- Sits inside a roller, between the inner rings of two ball bearings, 12 × 32 × 10 mm, whose inner faces are 50 mm apart.
- It passes on the clamping force of an M6 screw, about 6 kN, from ring to ring.
- The roller is closed by both bearings first. Only then is a 12 mm axle with a 0.5 mm chamfer pushed through, and nobody can see or reach the spacer.
- Behind each bearing, measured from its inner face: a circlip groove to 1.3 mm, then a plain bore of 31.98 mm to 4.3 mm, then a wider hollow.
- The circlips' lugs reach in to a diameter of 22.9 mm.
- The roller turns at 5,600 rpm; the spacer stands still with the axle.
- 480 a year.

A plain tube would do for the clamping force, but it would drop inside the closed roller and block the axle. So the tube has two thin collars, 31 mm in diameter, that lie in the plain bores behind the circlips. There it can sink by only 0.5 mm, and the axle's chamfer finds the 12.5 mm bore, which is eased by 0.5 mm at both ends.

Each collar is 2 mm thick and starts 1.8 mm from the end. That puts it in the middle of its 3 mm land, clear of the circlip. With the axle in, the collars no longer touch the turning roller.

The tube is 17 mm outside, well inside the circlips' lugs. At its eased ends 84 mm² is left, so 6 kN gives 71 MPa, which 6061 bears. It is turned from bar and faced to 50 mm, since that length sets the fit of both bearings.

The model, in FreeCAD:

```python
"""Side spacer."""

import FreeCAD as App
import Part
from FreeCAD import Vector

BEARING_BORE, BEARING_OUTER, BEARING_WIDE = 12, 32, 10  # 6201-2RSL/C3
CLIP_SLOT = 1.3  # DIN 472, 32
LEAD_IN = 0.5
SIDE_L = 70
CLIP_LAND = 3  # of the bore, behind a circlip's groove
CENTRING_T, CENTRING_PLAY = 2, 0.5  # a spacer's collars lie in those lands, and keep it in line for the axle


def turn(section):
    """Revolves a half section (radius, z) into a solid."""
    points = [Vector(x, 0, z) for x, z in section]
    face = Part.Face(Part.makePolygon(points + points[:1]))
    return face.revolve(Vector(0, 0, 0), Vector(0, 0, 1), 360)


bore = BEARING_BORE + 0.5
d = 17
long = SIDE_L - 2 * BEARING_WIDE
end = CLIP_SLOT + (CLIP_LAND - CENTRING_T) / 2  # its length outside each collar

r, collar = d / 2, (BEARING_OUTER - 2 * CENTRING_PLAY) / 2
half = [(r, 0), (r, end), (collar, end), (collar, end + CENTRING_T), (r, end + CENTRING_T)]

# the bore, with a lead-in at each end
b = bore / 2
eased_bore = [(b + LEAD_IN, long), (b, long - LEAD_IN), (b, LEAD_IN), (b + LEAD_IN, 0)]

result = turn([*half, *[(x, long - z) for x, z in half[::-1]], *eased_bore])
Part.show(result)
```
